Two shaft rails guide a sliding support up the front of a welded post. The post's face is as rolled and not flat enough for them, so something must give each rail a true seat.

Sizes run from the post's front face and its vertical centreline.

1. The post is a 180 mm wide steel tube with 6 mm walls and 9 mm corner radii.
2. The rails are centred 70 mm to each side. Each is 1,180 mm long, with a foot 40 mm wide and 5 mm thick.
3. Each rail has twelve M5 x 12 screws: six pairs at 208 mm pitch, 30 mm across, centred on its length.
4. The rails' feet may stand no more than 12 mm in front of the post, or the blank comes too close.
5. Each bearing block pushes or pulls with up to 600 N.
6. Both seats must end up in one plane. 240 a year.

Truing the tube itself would thin its 6 mm wall, so each rail gets its own strip of metal to machine. The strip is S235 flat bar, 10 mm thick, sawn to the rail's 1,180 mm and welded to the post. After stress relief both strips are milled level in one setting, so welding distortion is cut away before the rails go on.

It is 40 mm wide, to match the rail's foot, and 8 mm thick once milled, within the 12 mm allowed.

Twelve M5 threads run through it, drilled after milling so that they stand square to the finished seat. The tube lies right behind them, so the 4.2 mm drill must go 11 mm deep at full diameter, or the tap can't cut full thread through the strip. Its point then ends 4.3 mm into the tube's 6 mm wall. The outer six holes, 85 mm from the centreline, stand over the tube's rounded corner, which begins at 81 mm. There the drill crosses a gap of 0.9 mm and lands on a slope, so it is fed slowly, and its point ends 3.3 mm into the steel. The screws pass 5 mm of rail foot and fill 7 mm of thread, 1.4 times their diameter. They end 1 mm short of the tube, so they clamp the rail and never bottom. A 600 N pull on a pair of M5 screws is light.

CAD program (FreeCAD, mm):

```python
"""Rail pad. The origin is the middle of the face welded to the post, 70 mm beside the post's centreline; x runs up the post, z out from its front."""

import FreeCAD as App
import Part
from FreeCAD import Vector


def spread(half):
    return -half, half


def grid(us, vs):
    return [(u, v) for u in us for v in vs]


def row(count, pitch):
    return [(i - (count - 1) / 2) * pitch for i in range(count)]


PAD_W = 40
PAD_T = 8
POST_RAIL_L = 1180
ROUND_RAIL, ROUND_RAIL_PITCH = (16, 25, 5, 30), 208  # SBR16: shaft, its height, flange, holes across; the flange is drilled to order
ROUND_RAIL_HOLES = grid(row(6, ROUND_RAIL_PITCH), spread(ROUND_RAIL[3] / 2))
d = 5

pad = Part.makeBox(POST_RAIL_L, PAD_W, PAD_T, Vector(-POST_RAIL_L / 2, -PAD_W / 2, 0))
holes = [Part.makeCylinder(d / 2, PAD_T, Vector(x, y, 0)) for x, y in ROUND_RAIL_HOLES]
pad = pad.cut(Part.makeCompound(holes))

result = pad
Part.show(result)
```
